This is the bearing housing at the elbow of a folding jib. Heights count from the middle of the outer arm, on the pivot's axis.

- Arm: 100 mm square tube, 3 mm wall, with 86.2 mm holes through top and bottom. Permanent joint.
- Two tapered bearings with cups 72 mm outside and 12 mm wide. Their inner faces rest at -50 and +52 mm.
- A 72 × 8 mm lip seal lies below the lower bearing, from -75 to -67 mm.
- The inner arm's top is at -95 mm.
- A cap rests on the top rim at +65 mm. Its skirt, 86.3 mm inside and 9 mm long, grips an 83 × 2 mm O-ring centred 4.85 mm below the rim.
- A friction screw, M20 × 1.5, enters at height 0 from the arm's tail and reacts 1.1 kN. On its way it passes the arm's welded tail cap, 12 mm thick and 5 mm from the hub, in a thread of the same size.
- Moment 0.92 kN m, always toward the outer arm's tip.
- 80 a year.

With the cups' middles 114 mm apart, 0.92 kN m becomes 8.1 kN on each cup. The hub passes through both walls of the arm and is welded to each, so this couple enters the tube at two places instead of twisting one thin wall.

It is turned from S355 hollow bar, 86 mm outside and 140 mm long. Welding would pull the bearing seats out of round, so they are bored to 71.96 mm afterwards, 0.04 mm under the cups. Between them the bore narrows to 67 mm, which leaves shoulders of 2.5 mm to press the cups against. The lower seat runs on to the end face and holds the lip seal as well, in one diameter.

The friction screw's thread goes right through the 9.5 mm wall, about six turns. It must be tapped after welding, in one pass with the tail cap's, or the screw jams between the two threads.

Near the top a groove of 83.1 mm diameter, 2.7 mm wide, holds the O-ring. It lies over the upper seat and still leaves 5.6 mm of wall. The bottom stays 20 mm clear of the inner arm.

CAD program (CadQuery, mm):

```python
"""Elbow hub. Its lower end is z = 0, 75 mm below the middle of the outer arm; X runs toward the arm's tip."""

import cadquery as cq

CUP_PRESS = 0.04  # bearing seats P7; the cones slide on h6, so that nothing is pressed through the rollers
FINE_20 = (20, 1.5)
INNER_TOP = 2605
ELBOW_BEARING = (50, 72, 15, 12)  # 32910
HUB_D, HUB_H, HUB_BORE, HUB_LIFT = 86, 140, 67, 20
ELBOW_LOW_SEAT, ELBOW_HIGH_SEAT = 25, 127  # lock nut and tab washer stand clear above the hub
CAP_GROOVE = (83.1, HUB_H - 6.2, HUB_H - 3.5)
OUTER_Z = 2700


def steps(*rows):
    """Corners of a stepped contour from rows of (diameter, from z, to z)."""
    return [corner for d, z0, z1 in rows for corner in ((d / 2, z0), (d / 2, z1))]


HUB_Z, HUB_SEAT = INNER_TOP + HUB_LIFT - OUTER_Z, ELBOW_BEARING[1] - CUP_PRESS

outside = steps((HUB_D, 0, CAP_GROOVE[1]), CAP_GROOVE, (HUB_D, CAP_GROOVE[2], HUB_H))
inside = steps((HUB_SEAT, HUB_H, ELBOW_HIGH_SEAT), (HUB_BORE, ELBOW_HIGH_SEAT, ELBOW_LOW_SEAT), (HUB_SEAT, ELBOW_LOW_SEAT, 0))

hub = (
    cq.Workplane("XZ")
    .polyline(outside + inside)
    .close()
    .revolve(360, (0, 0), (0, 1))
    .faces("<Z or >Z")
    .edges()
    .chamfer(0.8)
)

# the threaded hole opens into the bore
thread = cq.Workplane("YZ", origin=(-HUB_D / 2, 0, -HUB_Z)).circle(FINE_20[0] / 2).extrude(16)

result = hub.cut(thread)
```
